Pupils open this lid by hand to change a robot's cells. Measure back from the hinge axis and sideways from the middle.

The side walls, 2.5 mm thick and 91 mm apart inside, have 4.3 mm round holes on the axis. The face plate's inner side is 7 mm ahead of the axis, and the lid must swing up 105° without touching it. The rear wall's front face is 61.5 back. It has two notches, 12 mm wide, at ±25, whose seats lie 1.25 mm below the axis.

On top stand two ears, with their front edge 12 back. Their braces have feet of 8 x 2.5 mm, running fore and aft, centred 21.2 back at ±19.5 and ±35.5. Plugs of 7.6 x 4.5 mm must pass down in front of the ears, 7 back at ±27.5. A motion sensor needs an M3 screw 26 back, 10.5 to one side, and its lead drops through on the middle line, 54.5 back. A 4 mm tape loops round the rear edge there. 600 a year.

No hinge needs to be bought if the pins are part of the lid. Cut by laser from 2.5 mm MDF, each pin is 3 mm wide, so its section is 3 x 2.5 mm with a diagonal of 3.9 mm. That turns in the 4.3 mm holes. The pins are 2.8 mm long and the lid is 90.4 mm wide, which leaves 0.3 mm to each wall.

The front edge is 6.5 mm ahead of the axis. As it swings, its corner describes a radius of √(6.5² + 1.25²) = 6.6 mm and clears the face at 7 mm.

The lid ends 60.5 mm back, 1 mm short of the rear wall. From there two tabs, 10.5 mm wide and 3.5 mm long, reach across the wall's thickness and sit in its notches.

The braces' slots are 7.96 mm long and grip their feet for gluing. Windows of 10.5 x 5.5 mm pass the ears' plugs. The sensor's window, 10 x 5 mm, leaves a 3.5 mm web at the rear edge, and the tape goes round that.

The part in build123d (millimetres):

```python
"""Lid."""

import math
from build123d import *

T = 2.5  # MDF sheet
PLAY = 0.2  # of a sheet, a nut or a screwed tab in its slot
SLOT = T + PLAY
GRIP = 0.04  # a glued tab is this much longer than its slot
LEAD_IN = 0.4  # chamfer on a tab's corners
M3_CLEAR = 3.2
HEAD_W = 96
HINGE_PIN_W = 3
LID_W, LID_FRONT, LID_REAR = 90.4, -6.5, 60.5
LID_TAB, LID_TAB_X, LID_TAB_L = 10.5, 25, 3.5
LID_WINDOW, LID_WINDOW_Y = (10.5, 5.5), 7
EAR_X, EAR_Y, EAR_TILT = 27.5, 12, 28  # an ear's lower front edge
EAR_PLATE_W = 18.5
GUSSET_FOOT, GUSSET_FOOT_Y = 8, 7
GUSSET_Y = EAR_Y + T * math.cos(math.radians(EAR_TILT))
GUSSET_X = (EAR_PLATE_W - T) / 2
MOTION_Y, MOTION_WINDOW, MOTION_WINDOW_Y = 26, (10, 5), 54.5
MODULE_SIDE = 10.5


def tab(length, turn, reach=T):
    """A tab with lead-in corners, standing on the current place; turn 0 points it toward +y."""
    half = length / 2
    Polygon((-half, 0), (half, 0), (half, reach - LEAD_IN), (half - LEAD_IN, reach), (LEAD_IN - half, reach), (-half, reach - LEAD_IN), align=None,
            rotation=turn)


def slot(length, turn=0, play=-GRIP):
    """The slot for a tab of that length."""
    Rectangle(length + play, SLOT, rotation=turn, mode=Mode.SUBTRACT)


def hole(diameter):
    Circle(diameter / 2, mode=Mode.SUBTRACT)


with BuildPart() as lid:
    with BuildSketch():
        with Locations((0, (LID_FRONT + LID_REAR) / 2)):
            Rectangle(LID_W, LID_REAR - LID_FRONT)
        for x, turn in ((-LID_W / 2, 90), (LID_W / 2, -90)):  # hinge pins
            with Locations((x, 0)):
                tab(HINGE_PIN_W, turn, (HEAD_W - LID_W) / 2)
        with Locations((-LID_TAB_X, LID_REAR), (LID_TAB_X, LID_REAR)):
            tab(LID_TAB, 0, LID_TAB_L)
        with Locations((-EAR_X, LID_WINDOW_Y), (EAR_X, LID_WINDOW_Y)):
            Rectangle(*LID_WINDOW, mode=Mode.SUBTRACT)
        with Locations(*[(x + g, GUSSET_Y + GUSSET_FOOT_Y) for x in (-EAR_X, EAR_X) for g in (-GUSSET_X, GUSSET_X)]):
            slot(GUSSET_FOOT, 90)
        with Locations((MODULE_SIDE, MOTION_Y)):
            hole(M3_CLEAR)
        with Locations((0, MOTION_WINDOW_Y)):
            Rectangle(*MOTION_WINDOW, mode=Mode.SUBTRACT)
    extrude(amount=T)

result = lid.part
```
